Everything on the planting unit of an eight-row rice transplanter hangs from one cross member. Measured from its middle, drive cases reach back from it at 300 and 900 mm to each side, seedling platform struts stand at 570 mm, rail brackets 60 mm wide at 980 mm, and marker posts 16 mm across at 1,030 mm. A hollow pivot, 50 mm in diameter, passes through the middle from front to back and carries the whole unit, 276 kg with seedlings. Behind it a gearbox is held by four M8 bolts that run right through, 48 mm to each side and 20 mm above and below the axis. The ends may not sag by more than 2 mm, or the outer rows plant too deep. It lives in mud and spray. 200 a year.

The member is a cantilever to each side of the pivot, and the cases behind it also twist it. A closed box resists both. I use 70 x 70 x 4 mm tube in S355, sawn to 2,120 mm, so that the marker posts at 1,030 mm still stand wholly on it.

Half the weight, 1.35 kN spread over 1,060 mm, lets each end sag by 1.27 mm. The stress is highest in the middle, where a 50 mm hole for the pivot goes through the front and rear walls. With the bevels for its welds, the modulus there is about 18,800 mm³, and 1.35 kN at 530 mm gives 38 MPa, low enough for jolts. The gearbox bolts' holes leave slightly less, about 18,400 mm³, but the moment is smaller there and gives 35 MPa. The pivot fits through both walls and is welded to them.

Four 14 mm holes sit at the gearbox bolts. They are wider than M8 needs, so that a sleeve can be welded into each and the bolts don't crush the tube.

The gearbox seats flat on the rear wall, over the ends of the pivot and the sleeves. In front, the bearing that the pivot turns in sits only 0.3 mm from the wall, and the bolts' 13 mm heads sit on the 14 mm sleeves. Plain holes would leave no room for a weld below either face. So all five have a 3 mm bevel in both walls, and the welds are ground flush. Only the one round the pivot in front is kept just below the face instead, as a grinder would mark the pivot.

If the tube's ends were open, mud and spray would rust it from inside. So a 3 mm plate is welded all round over each end before the beam is painted, which makes it 2,126 mm long. The plates are 66 mm square, so that 2 mm of the tube's wall stays bare round them for the weld.

CAD program (FreeCAD, mm):

```python
"""Planter beam. z runs along it from one end of the tube, so that its middle is at z = 1060; x points to the rear and y up."""

import FreeCAD as App
import Part
from FreeCAD import Vector


def grid(xs, ys):
    return [(x, y) for x in xs for y in ys]


def both(v):
    return v, -v


SLEEVE = (14, 2.5)  # welded into a box tube wherever a bolt clamps across it
BEAM = 70
WALL = 4
LENGTH = 2120
MITRE_BOLTS = grid(both(48), both(20))
WELD_BEVEL = 3  # round each hole in both walls, so that no weld stands above a face
END_PLATE = (66, 3)  # welded all round over each end, against mud and spray
HOLES = [(50, 1060, 0), *[(SLEEVE[0], 1060 + x, z) for x, z in MITRE_BOLTS]]  # diameter, z, y


def slab(w, r, z0, z1):
    """A square block about the z axis, its upright edges rounded if r is given."""
    block = Part.makeBox(w, w, z1 - z0, Vector(-w / 2, -w / 2, z0))
    if not r:
        return block
    upright = [e for e in block.Edges if e.BoundBox.ZLength > (z1 - z0) / 2]
    return block.makeFillet(r, upright)


part = slab(BEAM, WALL, 0, LENGTH).cut(slab(BEAM - 2 * WALL, 0, -100, LENGTH + 100))

skin = BEAM / 2
for d, z, offset in HOLES:
    part = part.cut(Part.makeCylinder(d / 2, BEAM + 10, Vector(-skin - 5, offset, z), Vector(1, 0, 0)))
    for s in both(1):  # the bevels, cut from 1 mm inside the hole to 1 mm outside the face
        low = s * (skin - WELD_BEVEL - 1)
        part = part.cut(Part.makeCone(d / 2 - 1, d / 2 + WELD_BEVEL + 1, WELD_BEVEL + 2, Vector(low, offset, z), Vector(s, 0, 0)))

w, t = END_PLATE
for z in (-t, LENGTH):
    part = part.fuse(slab(w, 2, z, z + t))

result = part.removeSplitter()
Part.show(result)
```
